- Joins one side of a crawler's track unit to two parallel arms, and lets the unit be changed on site.
- Datum: front arm pivot on the track's middle plane; x rearward, y away from the duct wall, z sideways.
- Arm pivots: shoulder screws with M6 threads at (0, 0) and (59, 19).
- Track unit's side: flat at z 27.6, with M5 nuts at (34, -4) and (-27, 0), and a 5 mm pin at (-12, 0) that stands out 3.7 mm.
- Arms: inner faces at z 35.8, with 1 mm bush flanges between them and this part.
- The track unit must come off toward the wall while the bracket stays on the arms. One M5 screw is to be undone by hand; the other must lie flush.
- Load: up to 2 kN at a pivot.
- Dust and blasting debris. 120 a year of this hand.

Only 8.2 mm lie between track and arm. The bracket takes 7 mm of that, and the bush flange the rest, with 0.2 mm of play. In so thin a plate the M6 threads need a strong alloy, so it is milled from 7075.

The outline runs as a 22 mm strip past the fixing points and rises at the rear to the second pivot, with all corners rounded to 5 mm.

The pin sits in a groove 5.1 mm wide and 4 mm deep that opens toward the wall. It places the track lengthwise and takes the drive's push. With both screws out, the unit slides straight out along the groove, and the arm pivots are never disturbed.

The hole at (34, -4) is plain, for a thumb screw. The one at (-27, 0) is countersunk, so its head stays below the face past which the arm swings.

CAD program (OpenSCAD, mm):

```openscad
// Track bracket.

$fn = 96;
eps = 0.01;

CLEAR_5 = 5.5;
SINK = 2.24;  // ISO 10642 head, in diameters
SECOND_IN = 19;
SECOND_BACK = 59;
BAR_THIN = 35.8;
BELT_W = 50;
HOUSING_HALF = BELT_W / 2 + 0.3;
COVER_T = 2.28;
TRACK_HALF = HOUSING_HALF + COVER_T;
THUMB_AT = [34, -4];
BRACKET_SCREW_AT = [-27, 0];
BRACKET_OUT = BAR_THIN - 1.2;
BRACKET_W = 22;
BRACKET_FRONT = -38;
BRACKET_PIN_AT = [-12, 0];
BRACKET_GROOVE = [5.1, 4];

TRACK_PIVOTS = [[0, 0], [SECOND_BACK, SECOND_IN]];

half = BRACKET_W / 2;
x = TRACK_PIVOTS[1][0];
y = TRACK_PIVOTS[1][1];

// Countersunk hole, down from z = 0
module countersunk(d, clear, depth) {
    sink = (SINK * d - clear) / 2;
    translate([0, 0, -depth])
        cylinder(d = clear, h = depth + eps);
    translate([0, 0, -sink])
        cylinder(r1 = clear / 2, r2 = SINK * d / 2 + eps, h = sink + eps);
}

// Every corner rounded, inner and outer alike
module outline(r = 5) {
    offset(r = r) offset(r = -2 * r) offset(delta = r)
        polygon([
            [BRACKET_FRONT, -half],
            [x - 14, -half],
            [x + 9, y - 6],
            [x + 9, y + 9],
            [x - 8, y + 9],
            [x - 24, half],
            [BRACKET_FRONT + 20, half],
            [BRACKET_FRONT, 5]
        ]);
}

module bracket() {
    difference() {
        translate([0, 0, TRACK_HALF])
            linear_extrude(BRACKET_OUT - TRACK_HALF)
                difference() {
                    outline();
                    for (p = TRACK_PIVOTS)
                        translate(p) circle(d = 6);  // M6
                    translate(THUMB_AT) circle(d = CLEAR_5);
                }

        // open outward, so that the track unit lifts out
        translate([BRACKET_PIN_AT[0], BRACKET_PIN_AT[1], TRACK_HALF - eps])
            linear_extrude(BRACKET_GROOVE[1] + eps)
                hull()
                    for (dy = [0, -BRACKET_W])
                        translate([0, dy]) circle(d = BRACKET_GROOVE[0]);

        translate([BRACKET_SCREW_AT[0], BRACKET_SCREW_AT[1], BRACKET_OUT])
            countersunk(5, CLEAR_5, BRACKET_OUT);
    }
}

bracket();
```
